This fixed part carries a joint's motor, rotor bearings and driver board. Datum: its seam with the barrel; plus is rearward.

- Stator: 22 mm bore, −14.8 to 0.2 mm, its winding to 2.2 mm; its heat must reach the case. Reaction 2.6 N·m.
- Five terminal bushes, 3 mm across, point rearward from 2.2 to 5.0 mm, at x, y = (−13.95, 13.8), (−4.65, 13.8), (4.65, 13.8), (14.3, 8.8), (14.3, 13.2).
- Two 6 × 13 × 5 mm bearings start at −14.1 and −6.5 mm, preloaded by a 0.8 mm wave washer.
- A 48.6 mm rotor turns up to 0.5 mm; a 16 mm magnet from 5.4 mm.
- Barrel: 54.4 mm bore, 1.4 mm deep, with its floor at −1.5 mm; M1.6 threads on a 51.8 mm circle at 60, 120, 180, 250 and 300 degrees.
- Board: 49 mm, with 5.6 mm notches round the cover's screws, front face at 9.7 mm, M2 screws at (±19.3, ±9.5); its 13.6 mm socket faces +x.
- Cover: 54 mm bore to 10.8 mm; M2 screws on a 50 mm circle at 45, 135, 235 and 315 degrees.
- Outside 56 mm; 1,500 a year.

A sleeve inside the stator does two jobs: it holds both bearings and leads heat away. It is 21.96 mm across, with 0.04 mm for retaining compound, and its wall is 4.5 mm thick. I use 6061 aluminium because it conducts well and is easy to cut.

The front bearing is pressed into a 12.99 mm seat. The rear one slides in 13.0 mm, so that the wave washer can push it. A 1.8 mm land between them takes both loads.

A wall 1.6 mm thick joins sleeve and rim and parts winding from board. Its five 3.1 mm holes take the terminal bushes, which also key the stator. From 1.5 mm to the bay's floor at 4.3 mm, the bore is 16.5 mm wide; the magnet turns 1.1 mm behind it, in the bay.

The board rests on posts in a 52 mm bay, with a 14 mm window for the socket.

Barrel pilot and bearing seats are turned in one chucking, since together they centre the rotor on the gears. The bay is milled, and the part is anodised with the bearing seats and barrel pilot masked, as the layer would close the seats by about 0.01 mm and jam the rear bearing; on the pilot, with the barrel's own layer, it would use up the 0.02 mm of play.

The part in CadQuery (millimetres):

```python
"""Stator support. It is built from its seam with the barrel, z = 0, and plus is rearward.

The Z_ constants and the floor in MAGNET_ROOM count from the joint's fixed face, 50.5 mm ahead of the seam.
"""

import math
import cadquery as cq

PITCH = {1.6: 0.35, 2: 0.4, 3: 0.5}  # ISO coarse threads
CLEAR = {1.6: 1.8, 2: 2.4, 3: 3.4}  # ISO 273, medium
DRILL_POINT = 140


def tapped(d, depth):
    """Thread diameter and depth, drill diameter and depth, mouth diameter."""
    return d, depth, round(d - PITCH[d], 2), depth + 2 * PITCH[d], d + 0.2


SLIP = 0.02  # off the shaft, at a pilot
SEAT = 0.01  # off the housing's bore, where a ball bearing's outer ring is pressed, N7
BOND = 0.04  # off the shaft, for retaining compound
EDGE = 0.15
LEAD = 0.3
BODY_D = 56
Z_SUPPORT = 50.5
Z_COVER = 60.5
CAP_COUNTERBORE = (3.2, 1.7)
ROTOR_BEARING = (6, 13, 5)  # 686: bore, outside, width
STACK = 15
STATOR_BORE = 22
Z_STACK = 35.7
Z_ROTOR_BEARINGS = (36.4, 44)
WAVE_WASHER = (10, 12.6, 0.2, 0.8)  # inside, outside, sheet, working height
CASE_BORE = 49.2
CASE_PILOT = (54.4, 1.5)
CASE_CIRCLE, CASE_SCREW_ANGLES = 51.8, (60, 120, 180, 250, 300)  # uneven, so that the motor goes on one way only
Z_CASE_SCREW = 54
SLEEVE_BORE = 11.4
SLEEVE_SHOULDER = 25
Z_WALL = (53.2, 54.8)
BAY_D = 52
BAY_CORNER = 1.6
COVER_PILOT = (54, 0.8)
COVER_CIRCLE, COVER_SCREW_ANGLES = 50, (45, 135, 235, 315)  # uneven, so that the cover goes on one way only
COVER_EAR = 4.6
COVER_THREAD = tapped(2, 5.5)
MAGNET_ROOM = (16.5, 52)  # diameter, z of its floor
WINDOW_W = 14
Z_BOARD = 60.2
BOARD_SCREWS = (38.6, 19)
BOARD_THREAD = tapped(2, 4.5)
BRIDGE_PITCH = 9.3
PHASE_PINS = [(BRIDGE_PITCH * (k - 1.5), 13.8) for k in range(3)]
THERMISTOR_AT, THERMISTOR_PITCH = (14.3, 11), 4.4
THERMISTOR_PINS = [(THERMISTOR_AT[0], THERMISTOR_AT[1] + side * THERMISTOR_PITCH / 2) for side in (-1, 1)]
STATOR_PINS = PHASE_PINS + THERMISTOR_PINS
PIN_BUSH_HOLE = 3.1
SUPPORT_L = Z_COVER + COVER_PILOT[1] - Z_SUPPORT
SLEEVE_END, STACK_SEAT = Z_ROTOR_BEARINGS[0] - Z_SUPPORT, Z_STACK + STACK - Z_SUPPORT
MAGNET_FLOOR, WALL_FRONT, BAY_FLOOR, BOARD_SEAT, CASE_SCREW_SEAT = (z - Z_SUPPORT for z in (MAGNET_ROOM[1], *Z_WALL, Z_BOARD, Z_CASE_SCREW))
BEARING_SHOULDERS = (Z_ROTOR_BEARINGS[0] + ROTOR_BEARING[2] - Z_SUPPORT, Z_ROTOR_BEARINGS[1] - WAVE_WASHER[3] - Z_SUPPORT)
SUPPORT_TROUGH = [(STATOR_BORE - BOND, SLEEVE_END, LEAD), (STATOR_BORE - BOND, STACK_SEAT), (SLEEVE_SHOULDER, STACK_SEAT), (SLEEVE_SHOULDER, WALL_FRONT), (CASE_BORE, WALL_FRONT), (CASE_BORE, -CASE_PILOT[1])]
SUPPORT_OUTSIDE = [(CASE_PILOT[0] - SLIP, -CASE_PILOT[1], EDGE), (CASE_PILOT[0] - SLIP, 0), (BODY_D, 0, EDGE), (BODY_D, Z_COVER - Z_SUPPORT, EDGE),
                   (COVER_PILOT[0] - 2 * SLIP, Z_COVER - Z_SUPPORT), (COVER_PILOT[0] - 2 * SLIP, SUPPORT_L, LEAD)]
SUPPORT_INSIDE = [(ROTOR_BEARING[1] - SEAT, SLEEVE_END, LEAD), (ROTOR_BEARING[1] - SEAT, BEARING_SHOULDERS[0]), (SLEEVE_BORE, BEARING_SHOULDERS[0]), (SLEEVE_BORE, BEARING_SHOULDERS[1]),
                  (ROTOR_BEARING[1], BEARING_SHOULDERS[1]), (ROTOR_BEARING[1], MAGNET_FLOOR, LEAD), (MAGNET_ROOM[0], MAGNET_FLOOR), (MAGNET_ROOM[0], SUPPORT_L)]


def polar(radius, angle):
    return radius * math.cos(math.radians(angle)), radius * math.sin(math.radians(angle))


def spaced(circle, angles):
    return [polar(circle / 2, angle) for angle in angles]


def chamfered(corners):
    """The closed run of (diameter, z) through these corners, with their chamfers cut."""
    run = []
    for before, corner, after in zip([corners[-1], *corners], corners, [*corners[1:], corners[0]]):
        size = corner[2] if len(corner) > 2 else 0
        for other in (before, after) if size else ():
            share = size / math.hypot((other[0] - corner[0]) / 2, other[1] - corner[1])
            run.append((corner[0] + (other[0] - corner[0]) * share, corner[1] + (other[1] - corner[1]) * share))
        if not size:
            run.append(corner[:2])
    return run


def turned(outside, inside):
    """A turned piece; outside and inside both run from front to rear."""
    half = [(d / 2, z) for d, z in chamfered(outside + inside[::-1])]
    return cq.Workplane("XZ").polyline(half).close().revolve(360, (0, 0, 0), (0, 1, 0))


def blind_hole(hole, angle=DRILL_POINT):
    """A tapped hole from z = 0 down, with its countersink and the drill's point."""
    d, depth, drill, drill_depth, mouth = hole
    point = drill / 2 / math.tan(math.radians(angle / 2))
    wall = [(mouth, 0), (d, (d - mouth) / 2), (d, -depth), (drill, -depth), (drill, -drill_depth)]
    return turned(wall, [(0, 0), (0, -drill_depth - point)]).val()


def level(z):
    return cq.Workplane("XY", origin=(0, 0, z))


def bay(posts=False):
    """The room for the board, between the ears of the cover's screws, with its window; with posts, the room in front of the board."""
    room = (
        cq.Sketch()
        .circle(BAY_D / 2)
        .push(spaced(COVER_CIRCLE, COVER_SCREW_ANGLES))
        .circle(COVER_EAR / 2, mode="s")
        .reset()
    )
    if posts:
        room = (
            room.rarray(BOARD_SCREWS[0] + BAY_D / 2, BOARD_SCREWS[1], 2, 2)
            .slot(BAY_D / 2, BOARD_SCREWS[1] - WINDOW_W, mode="s")
            .reset()
        )
    return (
        room.vertices()
        .filter(lambda v: abs(math.hypot(v.X, v.Y) - BAY_D / 2) < 0.01 and abs(v.Y) > (WINDOW_W / 2 + 1 if v.X > 0 else 1))
        .fillet(BAY_CORNER)
        .reset()
        .push([(BODY_D / 2, 0)])
        .rect(BODY_D, WINDOW_W)
        .reset()
        .clean()
    )


support = (
    turned(SUPPORT_TROUGH + SUPPORT_OUTSIDE, SUPPORT_INSIDE)
    .copyWorkplane(level(SUPPORT_L))
    .pushPoints(spaced(CASE_CIRCLE, CASE_SCREW_ANGLES))
    .cboreHole(CLEAR[1.6], CAP_COUNTERBORE[0], SUPPORT_L - CASE_SCREW_SEAT)
)
support = support.cut(level(BOARD_SEAT).placeSketch(bay()).extrude(SUPPORT_L))
support = support.cut(level(BAY_FLOOR).placeSketch(bay(posts=True)).extrude(SUPPORT_L))

# This face looks to the front, so y on it is turned round.
wall_front = cq.Workplane(cq.Plane(origin=(0, 0, WALL_FRONT), xDir=(1, 0, 0), normal=(0, 0, -1)))
support = (
    support.copyWorkplane(wall_front)
    .pushPoints([(x, -y) for x, y in STATOR_PINS])
    .cskHole(PIN_BUSH_HOLE, PIN_BUSH_HOLE + 2 * EDGE, 90, BAY_FLOOR - WALL_FRONT)
)

board_hole = blind_hole(BOARD_THREAD)
cover_hole = blind_hole(COVER_THREAD)
support = (
    support.copyWorkplane(level(BOARD_SEAT))
    .rarray(*BOARD_SCREWS, 2, 2)
    .cutEach(lambda loc: board_hole.moved(loc))
    .copyWorkplane(level(SUPPORT_L))
    .pushPoints(spaced(COVER_CIRCLE, COVER_SCREW_ANGLES))
    .cutEach(lambda loc: cover_hole.moved(loc))
)

result = support
```
